- Four of these hold a rover's load deck 100 mm above the deck below.
- At each end, one M5 x 16 screw on the post's axis comes through a 2 mm deck, a 1 mm washer and a 1.2 mm spring washer.
- Load: a quarter of 16 kg, 39 N down. Allow a knock of 50 N sideways at the top in hire use.
- Users want to clamp small brackets to it at any height.
- At the rear, a battery cover's edge comes within 13 mm of the post's axis.
- Dry use, handled daily.
- 2,400 a year.

A constant section with a thread at each end calls for sawn profile. I take 20 x 20 mm slotted 6063-T6: its 6.2 mm slots accept slot nuts at any height, and its 4.2 mm core is ready for an M5 tap. Half its width is 10 mm, which clears the battery cover by 3 mm.

The 39 N is nothing for this section; the sideways knock sets the width. If one post took it alone, 50 N x 100 mm = 5 N m would pull on the end screw over the 10 mm to the post's edge: 500 N, which an M5 holds easily.

The screw reaches 16 - 4.2 = 11.8 mm into the post, so both ends are tapped 15 mm deep. The saw cut sets the length of 100 mm. Clear anodising suits daily handling.

The part in build123d (millimetres):

```python
"""Upper post."""

from build123d import *

HANG = (Align.CENTER, Align.CENTER, Align.MAX)
UNDER = Rot(180, 0, 0)
UPPER_BAY = 100
POST, POST_SLOT, POST_CORE, POST_TAP = 20, 6.2, 4.2, 15  # 20 x 20 profile with 6 mm slots and an M5 core


def mirrored(half):
    return [(x, -y) for x, y in half] + half[::-1]


def post_section():
    face, lip, floor, wide, web = POST / 2, POST / 2 - 1.8, 3.9, 5.5, 1.1
    half = [(face + 1, POST_SLOT / 2), (lip, POST_SLOT / 2), (lip, wide), (wide + web, wide), (floor, floor - web)]
    with BuildSketch() as section:
        RectangleRounded(POST, POST, 1.5)
        with PolarLocations(0, 4):
            Polygon(*mirrored(half)[::-1], align=None, mode=Mode.SUBTRACT)
        Circle(POST_CORE / 2, mode=Mode.SUBTRACT)
    return section.sketch


length = UPPER_BAY

with BuildPart() as post:
    extrude(post_section(), amount=length)
    with Locations(Pos(0, 0, length), UNDER):
        Cylinder(5 / 2, POST_TAP, align=HANG, mode=Mode.SUBTRACT)  # M5

result = post.part
```
